- Job: stiffens the thin back plate of a worn arm support and joins the spine and both arm posts to it.
- Datum: on the part's rear face, in the middle of the eight plate screws; sizes are up and sideways from there.
- Back plate, 2 mm, lies behind. Eight M5 screws come from the rear at 12 up and down, 42 and 66 to each side. Above 97 up the plate curves forward 32°, at R220 on its rear face, into two horns. Each horn has an M3 screw 34 past the curve, 101 off centre. A strap slide hangs behind the horn on webbing, which comes through a slot 4.5 wide, 12 beyond that screw; the part must leave the slot open.
- Spine parts: M4 screws at 16.5 each side, at 0, 57 and 82 up.
- Post feet: M5 screws at 97 and 119 each side, 28 down.
- A back pad lies against the front, so nothing may stand out there.
- Loads: 75 N m tipping one post foot forward; 150 N fore and aft on a horn's screw.
- Sweat and rain. 50 a year.

The horns and the post feet settle the thickness. 150 N at about 183 mm from the rib's root makes 27 N m. A rib 16 mm wide and 6 mm thick has a modulus of 96 mm³, so it sees about 280 MPa, against 503 for 7075-T6. At 4 mm it would see some 630 MPa and yield.

The post feet ask for a little more. 75 N m twists the bar, and beside each 16 mm hole only two webs 11 mm wide are left, 27 mm apart. Each takes about 2.8 kN, which over the hole's length bends it with 22 N m. Its modulus is 66 mm³, so it sees about 340 MPa; at 4 mm it would see some 760 and yield.

One laser-cut blank does all the jobs. It is 252 mm wide to reach the post feet, has a tongue up the middle for the spine, and sends out two ribs that are rolled to the plate's curve. Fifty a year wouldn't pay for a forging die.

The plate screws thread straight into the 6 mm, which gives an M5 more than seven turns. Spine and post screws come from the front in countersinks, so the pad lies flat. A 21 mm wide window and two 16 mm holes take out weight between the screws.

The part in build123d (millimetres):

```python
"""Mounting bar. x runs up, y sideways to the wearer's right and z forward; the rear face is at z = 0."""

import functools
import math
from collections import namedtuple
from build123d import *

CLEAR = {3: 3.4, 4: 4.5, 5: 5.5}  # ISO 273 clearance holes
SINK = 2.24  # ISO 10642 head over its thread
PLATE_T = 2
BAR_Z = 535
BACK_PATH = [(97, 32, 220)]  # flat, angle and radius of the forward curve
PLATE_SCREW_X, PLATE_SCREW_PITCH = 54, 24
SLIDE_AT, SLIDE_X, SLIDE_TILT = 46, 104, 15  # strap slides, past the curve
BAR_T, BAR_HALF = 6, 126
BAR_TOP, HORN_RIB_TIP = 90, 10
HORN_RIB = [(BAR_TOP, 26, 30), (129, 64, 70)], [(123, 75, 80), (62, 24, 16)]  # inner and outer edge of the rib that runs up in front of each horn of the plate
HORN_SCREW_AT = -12  # under the strap slide's frame
BAR_EDGE = [(19, 24, 16), (19, 74, 10), (-14, BAR_HALF, 8), (-40, BAR_HALF, 5), (-40, 86, 8), (-19, 60, 15), (-19, 0)]  # its tongue carries the spine socket
BAR_WINDOW = (-11, 78, 21)  # from, to, width
BAR_HOLE = 16  # between each four screws
SOCKET_Z = 585
SOCKET_SCREW_X, SOCKET_SCREW_Z = 16.5, (7, 32)
POST_X = 108
POST_Z = 495
COLLAR_H = 24
POST_SCREW_PITCH = 22


def outline(corners):
    """The face within corners (x, y) or (x, y, radius); a radius shrinks to what its sides leave it."""
    points, count = [Vector(c[0], c[1]) for c in corners], len(corners)
    sides = [(points[k - 1] - p, points[(k + 1) % count] - p) for k, p in enumerate(points)]
    wanted = [c[2] / math.tan(math.radians(a.get_angle(b)) / 2) if len(c) > 2 else 0 for c, (a, b) in zip(corners, sides)]
    ends, edges = [], []
    for k, (back, on) in enumerate(sides):
        reach = wanted[k] and wanted[k] * min(1, back.length / (wanted[k] + wanted[k - 1]), on.length / (wanted[k] + wanted[(k + 1) % count]))
        ends.append((points[k] + back.normalized() * reach, points[k] + on.normalized() * reach))
        if reach > 1e-6:
            edges.append(Edge.make_tangent_arc(ends[k][0], -back, ends[k][1]))
    edges += [Edge.make_line(ends[k - 1][1], ends[k][0]) for k in range(count) if (ends[k - 1][1] - ends[k][0]).length > 1e-6]
    face = Face(Wire(edges))
    return face if face.normal_at().Z > 0 else -face


def both_halves(edge):
    """An edge from the x axis round to it again, and its mirror image."""
    return [*edge[1:-1], *[(c[0], -c[1], *c[2:]) for c in edge[-2:0:-1]]]


def window(start, end, wide):
    return outline([(x, side * wide / 2, 4) for x, side in ((start, -1), (end, -1), (end, 1), (start, 1))])


Bend = namedtuple("Bend", "start angle radius")  # start: where its zone begins in the flat, x across the zone; radius: inside
Blank = namedtuple("Blank", "face thick ahead behind", defaults=((), ()))  # bends toward +x and toward -x


def k_factor(radius, thick):
    return 0.38 if radius <= thick else 0.43 if radius <= 3 * thick else 0.5


def allowance(bend, thick):
    return math.radians(abs(bend.angle)) * (bend.radius + k_factor(bend.radius, thick) * thick)


def swing(angle, radius):
    """From the start of a curve to its end; it turns toward +z if the angle is positive."""
    centre = Pos(0, 0, math.copysign(radius, angle))
    return centre * Rot(0, -angle, 0) * centre.inverse()


def past(bend, thick):
    """What a bend does to the flat beyond it."""
    return bend.start * swing(bend.angle, bend.radius + thick * (bend.angle > 0)) * Pos(-allowance(bend, thick), 0) * bend.start.inverse()


def after(path):
    """The frame at the end of a path of (flat, angle, radius)."""
    return functools.reduce(lambda place, step: place * Pos(step[0], 0) * swing(*step[1:]), path, Location())


def layer(path, lift, thick):
    """The steps (flat, angle, inside radius) of a sheet that lies lift above a path."""
    return [(flat, angle, radius - lift - thick if angle > 0 else radius + lift) for flat, angle, radius in path]


def bends(steps, thick, start=Location()):
    out = []
    for flat, angle, radius in steps:
        out.append(Bend(start * Pos(flat, 0), angle, radius))
        start = out[-1].start * Pos(allowance(out[-1], thick), 0)
    return out


def developed(steps, thick):
    return sum(flat + allowance(Bend(None, angle, radius), thick) for flat, angle, radius in steps)


def between(face, start, x0, x1):
    """The faces of a flat that lie between two lines across start's x."""
    found = face & (start * outline([(x0, -2000), (x1, -2000), (x1, 2000), (x0, 2000)]))
    return found.faces() if found else []


def rolled(face, bend, thick):
    """The solid that a face in a bend's zone becomes, in the bend's own frame."""
    width, box, way = allowance(bend, thick), face.bounding_box(), math.copysign(1, bend.angle)
    centre = bend.radius + thick if way > 0 else -bend.radius
    square = abs(face.area - width * box.size.Y) < 1e-4
    low, high = (box.min.Y, box.max.Y) if square else (box.min.Y - 1, box.max.Y + 1)
    ring = Solid.revolve(Face(Wire.make_polygon([(0, low, 0), (0, high, 0), (0, high, thick), (0, low, thick)])), abs(bend.angle), Axis((0, 0, centre), (0, -way, 0)))
    if square:
        return [ring]
    rate = math.radians(abs(bend.angle)) / width

    def wrapped(edge, z):
        count = 2 if edge.geom_type == GeomType.LINE and abs((edge @ 0).X - (edge @ 1).X) < 1e-6 else 9 + int(edge.length / 5)
        points = [Vector(abs(z - centre) * math.sin(p.X * rate), p.Y, centre + (z - centre) * math.cos(p.X * rate)) for p in (edge @ (k / (count - 1)) for k in range(count))]
        return Edge.make_line(*points) if count == 2 else Edge.make_spline(points, parameters=list(range(count)))

    rim = [part for e in face.edges() if not any(all(abs((e @ t).X - x) < 1e-5 for t in (0, 0.5, 1)) for x in (0, width))
           for part in ([e.trim(0, 0.5), e.trim(0.5, 1)] if e.is_closed else [e])]
    knife = Compound([Face.make_surface_from_curves(wrapped(e, -0.4), wrapped(e, thick + 0.4)) for e in rim])

    def kept(solid):
        skin = max(solid.faces().filter_by(GeomType.CYLINDER), key=lambda f: f.area)
        corners, triangles = skin.tessellate(0.2)
        a, b, c = max(([corners[k] for k in t] for t in triangles), key=lambda t: (t[1] - t[0]).cross(t[2] - t[0]).length)
        p = (a + b + c) / 3
        return face.is_inside((math.atan2(p.X, way * (centre - p.Z)) % math.tau / rate, p.Y, 0))

    return [s for s in ring.split(knife, keep=Keep.ALL) if kept(s)]


def formed(blank):
    """A blank with all its bends made."""
    solids, base = [], blank.face.faces()
    for chain in (blank.ahead, blank.behind):
        rest, place = base, Location()
        for k, bend in enumerate(chain):
            width = allowance(bend, blank.thick)
            before, zone, rest = ([f for face in rest for f in between(face, bend.start, *span)] for span in ((-2000, 0), (0, width), (width, 2000)))
            if k:
                solids += [place * Solid.extrude(f, (0, 0, blank.thick)) for f in before]
            else:
                base = before
            solids += [place * bend.start * s for f in zone for s in rolled(bend.start.inverse() * f, bend, blank.thick)]
            place *= past(bend, blank.thick)
        solids += [place * Solid.extrude(f, (0, 0, blank.thick)) for f in rest if chain]
    solids += [Solid.extrude(f, (0, 0, blank.thick)) for f in base]
    return solids[0].fuse(*solids[1:], tol=1e-4) if len(solids) > 1 else solids[0]


PLATE_SCREWS = [(up * PLATE_SCREW_PITCH / 2, side * PLATE_SCREW_X + out * PLATE_SCREW_PITCH / 2) for side in (1, -1) for out in (-1, 1) for up in (-1, 1)]
SPINE_SCREWS = [(z - BAR_Z, side * SOCKET_SCREW_X) for z in (BAR_Z, *[SOCKET_Z + z for z in SOCKET_SCREW_Z]) for side in (1, -1)]  # two into the saddle, four into the socket
POST_SCREWS = [(POST_Z + COLLAR_H / 2 - BAR_Z, side * POST_X + out * POST_SCREW_PITCH / 2) for side in (1, -1) for out in (-1, 1)]
HORN_SCREWS = [after(BACK_PATH) * Pos(SLIDE_AT, side * SLIDE_X) * Rot(0, 0, side * SLIDE_TILT) * Pos(HORN_SCREW_AT, 0) for side in (1, -1)]


def mounting_bar_blank():
    steps = layer(BACK_PATH, PLATE_T, BAR_T)
    screw = Pos(developed(steps, BAR_T) + SLIDE_AT, SLIDE_X) * Rot(0, 0, SLIDE_TILT) * Pos(HORN_SCREW_AT, 0)
    tip = [(*tuple((screw * Pos(HORN_RIB_TIP / 2 + 1, side * HORN_RIB_TIP / 2)).position)[:2], 4) for side in (-1, 1)]
    with BuildSketch() as flat:
        add(outline(both_halves([(BAR_TOP, 0), *HORN_RIB[0], *tip, *HORN_RIB[1], *BAR_EDGE])))
        add(window(*BAR_WINDOW), mode=Mode.SUBTRACT)
        with GridLocations(0, 2 * PLATE_SCREW_X, 1, 2):
            Circle(BAR_HOLE / 2, mode=Mode.SUBTRACT)
    return Blank(flat.face(), BAR_T, bends(steps, BAR_T))


with BuildPart() as bar:
    add(formed(mounting_bar_blank()))
    with Locations(PLATE_SCREWS):
        Hole(5 / 2)
    with Locations([Pos(0, 0, -PLATE_T) * place for place in HORN_SCREWS]):
        Hole(3 / 2)
    for d, places in ((4, SPINE_SCREWS), (5, POST_SCREWS)):
        with Locations([(*p, BAR_T) for p in places]):
            CounterSinkHole(CLEAR[d] / 2, SINK * d / 2, counter_sink_angle=90)

result = bar.part
```
